- Holds a sprocket's hub on the end of a drive shaft.
- The hub has a 30 mm bore with a 0.5 mm chamfer, and a flat end face 48 mm across. That face stands 2 mm beyond the end of the shaft.
- An M12 × 35 bolt with a lock washer, 19.5 mm across and 2.5 mm thick, pulls the part toward the shaft. The tapped hole is 32 mm deep.
- Side loads from the track try to draw the hub off when the vehicle turns.
- Water, mud and road salt.
- Needed: 120 a year.

The bolt's head is much smaller than the hub's bore, so this washer has to bridge a 30 mm opening. It is 12 mm thick for that, and of C45. It is turned from bar, and zinc protects it.

The bolt is tightened to an M12's usual 80 N m, which pulls with about 33 kN. A washer of 6 mm would yield round the hole from about 13 kN and take a set. Twice the thickness quarters the stress, so at 12 mm the full 33 kN stress the steel to about 200 MPa, against a yield point of 305 MPa. On a greased thread the same torque can pull with 44 kN, and that makes about 270 MPa. The 33 kN press the hub on with about nine times the weight of the whole vehicle, which is 370 kg or 3.6 kN.

At 48 mm outside it matches the hub's flat face. Between its own chamfer and the bore's, a ring 8 mm wide bears on the hub. Because the hub stands 2 mm proud, the washer presses on the hub and never on the shaft.

The hole is 12.5 mm, a close fit round the bolt, which keeps the washer central within 0.25 mm. With 12 mm of washer, 2 mm of gap and the lock washer, 18.5 mm of bolt remain in the shaft, about one and a half times its diameter, which is enough in steel. The rims are chamfered, 0.5 mm outside and 0.3 mm in the bore.

The model, in FreeCAD:

```python
"""End washer."""

import FreeCAD as App
import Part
from FreeCAD import Vector

CLEAR = {3: 3.4, 4: 4.5, 5: 5.5, 6: 6.6, 8: 9, 10: 11, 12: 12.5, 16: 16.5}  # clearance holes


def half_section(*corners):
    """Half of a turned piece, from corners (diameter, z) or (diameter, z, chamfer)."""
    points = []
    for i, (d, z, *size) in enumerate(corners):
        corner = Vector(d / 2, 0, z)
        if size:
            for d2, z2, *_ in (corners[i - 1], corners[(i + 1) % len(corners)]):
                along = (Vector(d2 / 2, 0, z2) - corner).normalize()
                points.append(corner + along * size[0])
        else:
            points.append(corner)
    return Part.Face(Part.makePolygon(points + points[:1]))


d = 48
bore = CLEAR[12]
long = 12  # bridges the hub's 30 mm bore under the full pull of an M12

profile = half_section((bore, 0, 0.3), (d, 0, 0.5), (d, long, 0.5), (bore, long, 0.3))
tube = profile.revolve(Vector(0, 0, 0), Vector(0, 0, 1), 360)

result = tube
Part.show(result)
```
